A toy's power unit needs a housing that clicks into a T-shaped roof recess, 4.5 mm deep: 50.5 mm wide for the front 23.5 mm, then 71.1 wide for another 13.9. Two spring bars cross the recess's floor fore and aft, 18 mm long and centred 17.7 mm behind its front; each spans 9.6 to 10.8 mm from the middle and reaches 2.5 below the floor, with a slit of 2.2 mm on its inner side and 1.3 on its outer. The front part holds a slide switch of 11.6 × 6 × 5.6 mm, worked from the left side, and a 7.4 mm fuse under a cemented lid, while the rear holds an AAA cell crosswise between two contacts of 10.6 × 11 × 0.4 mm, whose dimple adds 0.6 at the plus end, a spring that needs 5.6 mm, and a door whose 2.2 mm screw has 4.4 mm of thread. A solar panel's stalk, with a springy clip 8 mm wide, pivots 46.9 mm behind the recess's front and 19.2 above its floor, and a hand may press on top with 50 N. The yearly run is 100,000.

The box follows the recess's T and has two open-topped rooms with walls of about 1.3 mm. Those walls stand on the recess's floor, so the 50 N goes straight down.

The cell's pocket is 11.2 mm wide and 51.3 long, which covers cell, contacts and spring. Guides at each end hold the contacts upright, and two saddles carry the cell. Beside the pocket, a deck with a pilot hole takes the door's screw.

In front, a cradle holds the switch, a notch lets its knob out, and four pegs locate the lid.

Two hooks under the floor pass between the bars. Their barbs catch 0.6 mm under them with 0.3 to spare, and a window above each hook lets the mould form the ledge without a slide.

The stalk turns on a 3.2 mm bar between two slanted cheeks, 8.4 mm apart, moulded on. All this shape in one piece is a job for injection moulding, and ABS is stiff and takes solvent cement.

The part in CadQuery (millimetres):

```python
"""Power box. z = 0 is the recess's floor, and x = 0 lies 4.7 mm behind the recess's front; x runs rearward and y to the right.
ROOF_Z, BOX_Z and HINGE_Z count from the ground."""

from math import degrees, radians, tan
import cadquery as cq

WALL = 1.3
DRAFT, PIN_DRAFT = 0.6, 0.7
SHUT_OFF = 3.5  # lean of the front wall round the corner's slit, where the mould's halves shut on each other
BLEND, SIDE_BLEND = 0.6, 0.8  # radii of inside corners: at a floor, and between two sides
LEAD_IN = 0.3
PILOT_D = 1.8
ROOF_Z = 70.5
BODY_WALL = 1.5
BOX_Z, BOX_H, BOX_END_H, LID_T = 66, 14, 15.6, 1.2
BOX_FRONT, BOX_STEP, BOX_REAR, BOX_HALF, HOLDER_HALF = -4.7, 18.8, 32.6, 25.2, 35.5
LID_SEAM_X = -2.4
LATCH_X = 13
LATCH_Y = 9.5
LATCH_W = 4
LATCH_T = 1.4
LATCH_BARB = 0.7
LATCH_RIB, LATCH_PLAY = (26, 1), 0.3  # a rib under each bar makes it give sideways, not down; room past the barb
PEGS, PEG_D, PEG_POST_D, PEG_H = [(0.3, -20), (0.3, 20), (15.3, -15.1), (15.3, 20)], 2.3, 3.3, 1.7
SWITCH_X = 8
SWITCH_Z = 8.3
SWITCH_BODY = (11.6, 6, 5.6)
KNOB = (3.6, 3)
WINDOW_X = 8.5
WINDOW_W = 7.8
WINDOW_FLARE = 5
CELL_X = (BOX_STEP + BOX_REAR) / 2
CELL_Z = 8.4
CELL_D = 10.3
POCKET_PLUS, POCKET_MINUS, POCKET_W = 20.5, -30.8, 11.2
CONTACT_T = 0.4
COVER_END = -32.4
COVER_SCREW_Y = 26.5
COVER_TONGUE = (6, 1.6)
CAPTIVE_L = 10
CAPTIVE_THREAD = 4.4
CAPTIVE_SEAT = BOX_END_H - 2
DECK_H = CAPTIVE_SEAT - CAPTIVE_L + CAPTIVE_THREAD
WIRE_GAPS = (-7, 16)
WIRE_GAP_W = 1.8
SADDLES = (-12, 8)
CORNER_SLIT = (1.6, 3.4)
CORNER_SLIT_H = 11
GATE_NOTCH = (4.4, 2)  # the left gap widens at its top, and takes the stub of the lid's gate
HINGE_X, HINGE_Z, BAR_D, BRACKET_R, BRACKET_GAP, BRACKET_T, BRACKET_SLOPE = 42.2, 85.2, 3.2, 2.8, 8.4, 1.7, 48


def rect(x0, x1, y0, y1):
    return cq.Workplane().moveTo((x0 + x1) / 2, (y0 + y1) / 2).rect(abs(x1 - x0), abs(y1 - y0))


def disc(d, x=0, y=0):
    return cq.Workplane().moveTo(x, y).circle(d / 2)


def poly(points):
    """A polygon; a third number at a corner rounds it."""
    turn = sum(a[0] * b[1] - a[1] * b[0] for a, b in zip(points, points[1:] + points[:1]))
    wire = cq.Wire.makePolygon([cq.Vector(p[0], p[1], 0) for p in points[::1 if turn > 0 else -1]], close=True)
    for x, y, *r in points:
        if r:
            corner = min(wire.Vertices(), key=lambda v: (v.Center() - cq.Vector(x, y, 0)).Length)
            wire = wire.fillet2D(r[0], [corner])
    return cq.Workplane(obj=wire).toPending()


def pad(sketch, start, end, draft=DRAFT, on="XY"):
    """Extrudes a sketch along the normal of `on`, from `start`, where it is largest, to `end`."""
    solid = sketch.extrude(abs(end - start), taper=draft)
    if end < start:
        solid = solid.mirror("XY")
    plane = cq.Workplane(on).workplane(offset=start).plane
    return cq.Workplane(obj=solid.val().moved(cq.Location(plane)))


def is_sharp(shape, edge):
    middle = edge.positionAt(0.5)
    normals = [f.normalAt(middle) for f in shape.faces().vals() if any(edge.isSame(e) for e in f.Edges())]
    return degrees(normals[0].getAngle(normals[-1])) > 5


def blended_pocket(sketch, mouth, floor, draft=DRAFT):
    """A pocket with rounded inside corners: between its sides, and then round its floor."""
    room = pad(sketch, mouth, floor, draft)
    corners = room.edges().filter(lambda e: abs(e.tangentAt(0.5).z) > 0.9 and is_sharp(room, e))
    rounded = corners.fillet(SIDE_BLEND) if corners.size() else room
    return rounded.faces(">Z" if floor > mouth else "<Z").edges().fillet(BLEND)


def turned(points, x, y):
    """Revolves a profile of (radius, height) about the upright axis through (x, y)."""
    return cq.Workplane("XZ", origin=(x, y, 0)).polyline(points).close().revolve(360, (0, 0), (0, 1))


def bore(d, mouth, floor, x, y, lead=LEAD_IN, draft=0):
    """A hole, downward from its mouth, with a lead-in there."""
    narrow = d / 2 - (mouth - floor - lead) * tan(radians(draft))
    return turned([(0, mouth), (d / 2 + lead, mouth), (d / 2, mouth - lead), (narrow, floor), (0, floor)], x, y)


def box_outline():
    """The T of switch box and cell holder."""
    half = [(BOX_FRONT, BOX_HALF, 2.6), (BOX_STEP, BOX_HALF), (BOX_STEP, HOLDER_HALF, 4), (BOX_REAR, HOLDER_HALF, 4)]
    return poly(half + [(x, -y, *r) for x, y, *r in half[::-1]])


SWITCH_FACE = WALL - BOX_HALF + 0.1
LID_LOW, LATCH_Z = BOX_H - LID_T, -BODY_WALL - LATCH_RIB[1] - LATCH_PLAY


def switch_room():
    front, side = BOX_FRONT + WALL, BOX_HALF - WALL
    return poly([(front, -side, 1.2), (BOX_STEP, -side, 1.2), (BOX_STEP, side, 1.2), (front, side, 1.2)])


def knob_window(grow=0):
    """The notch for the knob, seen from the side, from its sill up to the lid."""
    sill = SWITCH_Z - KNOB[1] / 2 - 0.15
    half = [(WINDOW_W / 2 + grow + (z - sill) * tan(radians(WINDOW_FLARE)), z) for z in (sill, LID_LOW)]
    return poly([(WINDOW_X + x, z) for x, z in half] + [(WINDOW_X - x, z) for x, z in half[::-1]])


def bracket():
    """The stalk's hinge, as one thick cheek."""
    arm = (
        cq.Workplane("XZ", origin=(HINGE_X, 0, HINGE_Z - BOX_Z))
        .transformed(rotate=(0, 0, BRACKET_SLOPE))
        .moveTo(-30, -BRACKET_R)
        .lineTo(0, -BRACKET_R)
        .threePointArc((BRACKET_R, 0), (0, BRACKET_R))
        .lineTo(-30, BRACKET_R)
        .close()
        .extrude(10, both=True)
    )
    return arm.intersect(pad(rect(BOX_REAR - 0.6, 60, -12, 12), ROOF_Z - BOX_Z + 0.4, 40, 0))


def screw_end():
    """The room in the holder's right end, above and below the deck for the cover's screw."""
    left, right, near, far = BOX_STEP + WALL + 0.1, BOX_REAR - WALL - 0.1, POCKET_PLUS + WALL, HOLDER_HALF - WALL - 0.1
    return poly([(left, near), (right, near), (right, far, 2.7), (left, far, 2.7)])


def slit_frame():
    """The front wall leans inward round the corner's slit."""
    return pad(rect(BOX_FRONT - 3, BOX_FRONT + WALL + 1.2, -BOX_HALF - 3, CORNER_SLIT[1] - BOX_HALF + 1.7), 0, LID_LOW, SHUT_OFF)


def box_underside():
    """What is cored out of the power box from below."""
    under_deck = DECK_H - WALL
    room = blended_pocket(screw_end(), 0, under_deck)
    room = room.cut(pad(disc(5.2, CELL_X, COVER_SCREW_Y), under_deck, under_deck - CAPTIVE_THREAD - 0.8))
    room = room.newObject(room.faces(">Z").val().innerWires()[0].Edges()).fillet(BLEND)
    room = room.union(blended_pocket(rect(CELL_X - COVER_TONGUE[0] / 2 - 0.5, CELL_X + COVER_TONGUE[0] / 2 + 0.5, WALL - HOLDER_HALF - 0.1, POCKET_MINUS - 1.1), 0, BOX_END_H - 1.2))
    # slit at the front left corner
    slit = pad(rect(BOX_FRONT - 1, 0, CORNER_SLIT[0] - BOX_HALF, CORNER_SLIT[1] - BOX_HALF), 0, CORNER_SLIT_H)
    return room.union(slit_frame().intersect(slit))


def latch_window(side):
    return rect(LATCH_X - LATCH_W / 2 - 0.2, LATCH_X + LATCH_W / 2 + 0.2, side * LATCH_Y, side * (LATCH_Y + 1.2))


def make_power_box():
    left, right = CELL_X - POCKET_W / 2, CELL_X + POCKET_W / 2
    half, switch_low = SWITCH_BODY[0] / 2 + 0.05, SWITCH_Z - SWITCH_BODY[2] / 2
    switch_back = SWITCH_FACE + SWITCH_BODY[1] + 0.05
    box = pad(box_outline(), BOX_H, 0)
    for y0, y1 in ((-40, COVER_END - 0.1), (POCKET_PLUS + WALL, 40)):
        end = pad(box_outline(), BOX_H, BOX_END_H, 0)
        box = box.union(end.intersect(pad(rect(BOX_STEP, 40, y0, y1), BOX_H - 1, BOX_END_H + 1, 0)))
    # switch compartment, its rebate for the lid and the notch for the knob
    box = box.cut(blended_pocket(switch_room(), BOX_H, WALL).cut(slit_frame()))
    box = box.cut(pad(rect(LID_SEAM_X, BOX_STEP, -BOX_HALF - 1, BOX_HALF + 1), BOX_H, LID_LOW, 0))
    box = box.cut(pad(knob_window(0.1), BOX_HALF + 1, -SWITCH_FACE - 0.5, 0, "XZ"))
    for x, y in PEGS:
        box = box.union(pad(disc(PEG_POST_D, x, y), WALL, LID_LOW))
        r, top = PEG_D / 2 - 0.05, BOX_H + PEG_H
        box = box.union(turned([(0, LID_LOW), (r, LID_LOW), (r, top - 0.2), (r - 0.2, top), (0, top)], x, y))
    for way in (-1, 1):  # cradle for the switch
        end = SWITCH_X + way * (half - 0.08)
        box = box.union(pad(poly([(end, SWITCH_FACE - 0.5), (end + way * WALL, SWITCH_FACE - 0.5), (end + way * WALL, switch_back + WALL), (end - way * 1.4, switch_back + WALL), (end - way * 1.4, switch_back - 0.08), (end, switch_back - 0.08)]), WALL, SWITCH_Z + 1))
        box = box.union(pad(rect(SWITCH_X + way * 1.4, SWITCH_X + way * 2.6, SWITCH_FACE - 0.5, switch_back - 0.5), WALL, switch_low))
    # cell pocket with saddles, guides for the contacts and gaps for their leads
    cell_room = pad(rect(left, right, POCKET_MINUS - 0.06, POCKET_PLUS + 0.06), BOX_H, WALL)
    box = box.cut(cell_room.faces("<Z").edges("|Y").fillet(BLEND))  # its ends stay square, and seat the contacts
    for y in SADDLES:
        saddle = pad(rect(CELL_X - 1.6, right + 0.3, y - 0.6, y + 0.6), WALL, CELL_Z - 3)
        box = box.union(saddle.cut(pad(disc(CELL_D, CELL_X, CELL_Z), -40, 40, 0, "XZ")))
    for end, way in ((POCKET_PLUS, -1), (POCKET_MINUS, 1)):
        for x0, x1 in ((left - 0.3, left + 1.4), (right - 1.4, right + 0.3)):
            box = box.union(pad(rect(x0, x1, end + way * (CONTACT_T - 0.02), end + way * (CONTACT_T + 1.1)), WALL, LID_LOW))
    for y in WIRE_GAPS:
        box = box.cut(pad(rect(BOX_STEP - 0.5, left + 0.5, y - WIRE_GAP_W / 2, y + WIRE_GAP_W / 2), BOX_H, WALL + BLEND))
    box = box.cut(pad(rect(BOX_STEP - 0.5, left + 0.5, WIRE_GAPS[0] - GATE_NOTCH[0] / 2, WIRE_GAPS[0] + GATE_NOTCH[0] / 2), BOX_H, BOX_H - GATE_NOTCH[1]))
    # seats for the cover's ear and tongue
    box = box.cut(blended_pocket(screw_end(), BOX_END_H, DECK_H))
    box = box.cut(bore(PILOT_D, DECK_H, DECK_H - CAPTIVE_THREAD - 0.8, CELL_X, COVER_SCREW_Y, draft=PIN_DRAFT))
    box = box.cut(pad(rect(CELL_X - COVER_TONGUE[0] / 2 - 0.2, CELL_X + COVER_TONGUE[0] / 2 + 0.2, COVER_END - 0.1, POCKET_MINUS + 0.2), BOX_END_H, LID_LOW - 0.2, 0))
    box = box.cut(box_underside())
    # hooks that hold it in the roof, each under a window
    hook = [(LATCH_Y - LATCH_T, 0), (LATCH_Y, 0), (LATCH_Y, LATCH_Z), (LATCH_Y + LATCH_BARB, LATCH_Z), (LATCH_Y + LATCH_BARB, LATCH_Z - 0.2), (LATCH_Y - 0.2, LATCH_Z - 1.4), (LATCH_Y - LATCH_T + 0.1, LATCH_Z - 1.4)]
    for side in (-1, 1):
        box = box.union(pad(poly([(side * y, z) for y, z in hook]), LATCH_X - LATCH_W / 2, LATCH_X + LATCH_W / 2, 0, "YZ"))
        box = box.cut(pad(latch_window(side), WALL, 0, 0))
    # hinge for the stalk: two cheeks and a bar
    for side in (-1, 1):
        cheek = pad(rect(BOX_STEP, 60, side * (BRACKET_GAP / 2 - 0.05), side * (BRACKET_GAP / 2 + BRACKET_T)), HINGE_Z - BOX_Z + BRACKET_R + 1, 0)
        box = box.union(bracket().intersect(cheek))
    return box.union(pad(disc(BAR_D, HINGE_X, HINGE_Z - BOX_Z), -BRACKET_GAP / 2 - 0.5, BRACKET_GAP / 2 + 0.5, 0, "XZ"))


result = make_power_box()
```
